This is the middle section of a small servo's case, between a top (seam at z 16.7, with a locating room of 30 x 17.6 mm) and a cover (seam at z 2, with a rim for a 30 x 17.2 mm room), both 40.5 x 20 mm outside and joined by four M2 screws at 35.4 x 15; x and z start at the middle of the servo's underside. It holds a 17 mm motor at x 6.85 (face z 12, 6 mm pilot, two M1.6 screws 11 apart), an 8 x 3 mm bearing at x -11.4 (from z 10.5, 150 N) with a 6.8 mm magnet cup under it down to z 7.1, a 3.5 mm bush at x -1.7 below z 13.5, a board with its top at z 5.3 (two M1.6 screws at x -12.6, 12.2 apart) and a grommet that needs a 6.9 x 2.75 mm notch in the end. Wheels of 15 and 15.45 mm turn above bush and bearing, from z 13.8 and 15.1; the motor gives off 1.2 W steadily, and 5,000 are needed yearly.

Heat and accurate shaft distances decide this part, so it is milled from 6061-T6 and anodised. The bearing and bush seats are cut from the deck side in one set-up, which fixes the 9.7 mm between them.

The motor's bore is 17.1 mm and leaves 1.45 mm of wall. Six outside grooves, 1.1 wide and 0.45 deep, add cooling surface and still leave 1.0 mm there, or 0.7 mm at the bore's wider mouth.

The bearing's seat is 7.99 mm for a light press. Below it a lip of 7.2 mm bore supports the outer ring only.

A recess of 15.4 mm holds the 15 mm wheel within 0.2 mm of centre until its shaft is in. The upper spigot is 1.2 mm high with 0.04 mm of play a side; the larger wheel's room cuts through it at the output end.

CAD program (build123d, mm):

```python
"""Middle case."""

from typing import NamedTuple
from build123d import *

CASE_L, CASE_W, CASE_R = 40.5, 20, 1.25
COVER_Z = 2
DECK_Z = 16.7
GROOVES, GROOVE_Z, GROOVE_PITCH, GROOVE_W, GROOVE_DEPTH = 6, 3.3, 2.17, 1.1, 0.45
LEAD_IN = 0.3
SCREW_PITCH = (35.4, 15)
SCREW_HOLE_D = 2.2
SMALL_D = 1.6
SMALL_HOLE_D = 1.8
SMALL_TAP_D = 1.25
ROOM_L, ROOM_R, GEAR_ROOM_W, BOARD_ROOM_W = 30, 2, 17.6, 17.2
RIM_W = 0.8
RIM_H = 1.2
RIM_PLAY = 0.04


class Gear(NamedTuple):
    module: float
    teeth: int
    shift: float
    tip_d: float
    z0: float  # underside in the servo
    z1: float  # top in the servo

    @property
    def width(self):
        return round(self.z1 - self.z0, 3)

    @property
    def half_pitch(self):
        return 180 / self.teeth


ARBOR_DISTANCE = 9.7
MOTOR_PINION, FIRST_WHEEL = Gear(0.3, 8, 0.5, 3.2, 13.4, 15.2), Gear(0.3, 49, -0.5, 15, 13.8, 14.7)
SEAT_FIT = 0.01
SLIP = 0.03
OUTPUT_X = -11.4
ARBOR_X = OUTPUT_X + ARBOR_DISTANCE
MOTOR_X = ARBOR_X + MOTOR_PINION.module * (MOTOR_PINION.teeth + FIRST_WHEEL.teeth) / 2
WHEEL_ROOM_D, FLOOR_Z = 15.8, 14.8
RECESS_D, RECESS_Z = 15.4, 13.5  # centres the first gear within 0.2, until the pinion shaft's lead-in and its own, 0.6 together, take it up
SPINDLE_D = 3


class Bearing(NamedTuple):
    bore: float
    outside: float
    width: float
    inner_ring_d: float
    outer_ring_d: float  # inside the outer ring
    ball_d: float
    z0: float

    @property
    def z1(self):
        return self.z0 + self.width

    @property
    def pitch_r(self):
        return (self.inner_ring_d + self.outer_ring_d) / 4


class Bush(NamedTuple):
    bore: float
    outside: float
    length: float
    flange_d: float

    @property
    def seat_l(self):
        return self.length + 0.2

    @property
    def drill(self):
        """Diameter and depth of the hole before reaming."""
        return self.outside - 0.2, self.length + 0.7


LOWER_BEARING = Bearing(SPINDLE_D, 8, 3, 4.5, 6.8, 1.6, RECESS_Z - 3)
LOWER_LIP_D = 7.2
LOWER_BUSH = Bush(2, 3.5, 1.4, 4.3)
MOTOR_Z = 12
MOTOR_BORE_D = 17.1
MOTOR_MOUTH_D = MOTOR_BORE_D + 2 * LEAD_IN
MOTOR_PILOT_D = 6
MOTOR_SCREW_PITCH = 11
BOARD_Z = 4.3
BOARD_T = 1
BOARD_SCREW_X = -12.6
BOARD_SCREW_PITCH = 12.2
BOARD_THREAD_L = 3.6
BOARD_DRILL_L = 4.3
BAY_X, BAY_W = -18.8, 10.6  # the room's extension behind the grommet
WELL_X, WELL_W, WELL_Z = (-10.6, -2.4), 7.8, 9.7  # room for the board's parts and the magnet
NOTCH_W = 6.9
NOTCH_H = 2.75
UP = (Align.CENTER, Align.CENTER, Align.MIN)
DOWN = (Align.CENTER, Align.CENTER, Align.MAX)
MIDDLE_H = DECK_Z - COVER_Z
LEDGE_Z = BOARD_Z + BOARD_T
CASE_SCREWS = [(i * SCREW_PITCH[0] / 2, j * SCREW_PITCH[1] / 2) for i, j in ((-1, -1), (1, -1), (1, 1), (-1, 1))]
MOTOR_SCREWS = [(MOTOR_X, j * MOTOR_SCREW_PITCH / 2) for j in (-1, 1)]
BOARD_SCREWS = [(BOARD_SCREW_X, j * BOARD_SCREW_PITCH / 2) for j in (-1, 1)]


def level(z):
    return Plane.XY.offset(z)


def span(x0, x1, width, radius):
    """A rounded rectangle from x0 to x1, on the centre line."""
    with BuildSketch(mode=Mode.PRIVATE) as outline:
        with Locations(((x0 + x1) / 2, 0)):
            RectangleRounded(x1 - x0, width, radius)
    return outline.sketch


def seat(d, depth, align, lead=LEAD_IN):
    """What a bore with a lead-in takes away; its mouth is at the origin, and it goes UP or DOWN from there."""
    radii = (d / 2 + lead, d / 2) if align == UP else (d / 2, d / 2 + lead)
    with BuildPart(mode=Mode.PRIVATE) as bore:
        Cylinder(d / 2, depth, align=align)
        Cone(*radii, lead, align=align)
    return bore.part


def room_mouth(room_w, z):
    """What the lead-in of a spigot's room takes away, upward from the seam at z."""
    with BuildPart(mode=Mode.PRIVATE) as mouth:
        with BuildSketch(level(z)):
            RectangleRounded(ROOM_L + 2 * LEAD_IN, room_w + 2 * LEAD_IN, ROOM_R + LEAD_IN)
        extrude(amount=LEAD_IN, taper=45)
    return mouth.part


def rim_sketch(room_w):
    """The spigot that enters a room of this width."""
    with BuildSketch(mode=Mode.PRIVATE) as rim:
        RectangleRounded(ROOM_L - 2 * RIM_PLAY, room_w - 2 * RIM_PLAY, ROOM_R - RIM_PLAY)
        RectangleRounded(ROOM_L - 2 * RIM_W, room_w - 2 * RIM_W, ROOM_R, mode=Mode.SUBTRACT)
    return rim.sketch


with BuildPart() as case:
    with BuildSketch(level(COVER_Z)):
        RectangleRounded(CASE_L, CASE_W, CASE_R)
    extrude(amount=MIDDLE_H)
    # Cooling grooves
    with BuildSketch(*(level(GROOVE_Z + k * GROOVE_PITCH) for k in range(GROOVES))):
        Rectangle(CASE_L + 2, CASE_W + 2)
        RectangleRounded(CASE_L - 2 * GROOVE_DEPTH, CASE_W - 2 * GROOVE_DEPTH, CASE_R - GROOVE_DEPTH, mode=Mode.SUBTRACT)
    extrude(amount=GROOVE_W, mode=Mode.SUBTRACT)
    # Spigot for the top case, and the gear room inside it, which cuts through it at the second wheel
    extrude(level(DECK_Z) * rim_sketch(GEAR_ROOM_W), amount=RIM_H)
    chamfer(case.faces().sort_by(Axis.Z)[-1].outer_wire().edges(), LEAD_IN)
    with BuildSketch(level(FLOOR_Z)):
        RectangleRounded(ROOM_L - 2 * RIM_W, GEAR_ROOM_W - 2 * RIM_W, ROOM_R)
        with Locations((OUTPUT_X, 0)):
            Circle(WHEEL_ROOM_D / 2)
    extrude(amount=DECK_Z + RIM_H - FLOOR_Z, mode=Mode.SUBTRACT)
    # Board room, the well above it, and the motor's bore
    with BuildSketch(level(COVER_Z)):
        RectangleRounded(ROOM_L, BOARD_ROOM_W, ROOM_R)
        add(span(BAY_X, 0, BAY_W, ROOM_R))
    extrude(amount=LEDGE_Z - COVER_Z, mode=Mode.SUBTRACT)
    add(room_mouth(BOARD_ROOM_W, COVER_Z), mode=Mode.SUBTRACT)
    with BuildSketch(level(LEDGE_Z)):
        add(span(*WELL_X, BOARD_ROOM_W, ROOM_R))
        add(span(BAY_X, WELL_X[1], WELL_W, ROOM_R))
    extrude(amount=WELL_Z - LEDGE_Z, mode=Mode.SUBTRACT)
    with Locations((MOTOR_X, 0, COVER_Z)):
        Cylinder(MOTOR_MOUTH_D / 2, LEDGE_Z - COVER_Z, align=UP, mode=Mode.SUBTRACT)
    with Locations((MOTOR_X, 0, LEDGE_Z)):
        add(seat(MOTOR_BORE_D, MOTOR_Z - LEDGE_Z, UP), mode=Mode.SUBTRACT)
    # Notch for the grommet
    with Locations((BAY_X, 0, COVER_Z)):
        Box(2 * (CASE_L / 2 + BAY_X), NOTCH_W, NOTCH_H, align=UP, mode=Mode.SUBTRACT)
    # Recess of the first wheel and the seats of bush, lower bearing and motor pilot
    with Locations((ARBOR_X, 0, FLOOR_Z)):
        add(seat(RECESS_D, FLOOR_Z - RECESS_Z, DOWN), mode=Mode.SUBTRACT)
    with Locations((ARBOR_X, 0, RECESS_Z)):
        add(seat(LOWER_BUSH.outside, LOWER_BUSH.seat_l, DOWN), mode=Mode.SUBTRACT)
        Cylinder(LOWER_BUSH.drill[0] / 2, LOWER_BUSH.drill[1], align=DOWN, mode=Mode.SUBTRACT)
    with Locations((OUTPUT_X, 0, FLOOR_Z)):
        add(seat(LOWER_BEARING.outside - SEAT_FIT, FLOOR_Z - LOWER_BEARING.z0, DOWN), mode=Mode.SUBTRACT)
        Cylinder(LOWER_LIP_D / 2, FLOOR_Z - WELL_Z, align=DOWN, mode=Mode.SUBTRACT)
    with Locations((MOTOR_X, 0, MOTOR_Z)):
        add(seat(MOTOR_PILOT_D + SLIP, FLOOR_Z - MOTOR_Z, UP), mode=Mode.SUBTRACT)
    # Screw holes
    with Locations(*((x, y, DECK_Z) for x, y in CASE_SCREWS)):
        Cylinder(SCREW_HOLE_D / 2, MIDDLE_H, align=DOWN, mode=Mode.SUBTRACT)
    with Locations(*((x, y, FLOOR_Z) for x, y in MOTOR_SCREWS)):
        Cylinder(SMALL_HOLE_D / 2, FLOOR_Z - MOTOR_Z, align=DOWN, mode=Mode.SUBTRACT)
    with Locations(*((x, y, LEDGE_Z) for x, y in BOARD_SCREWS)):
        Cylinder(SMALL_D / 2, BOARD_THREAD_L, align=UP, mode=Mode.SUBTRACT)
        Cylinder(SMALL_TAP_D / 2, BOARD_DRILL_L, align=UP, mode=Mode.SUBTRACT)

result = case.part
```
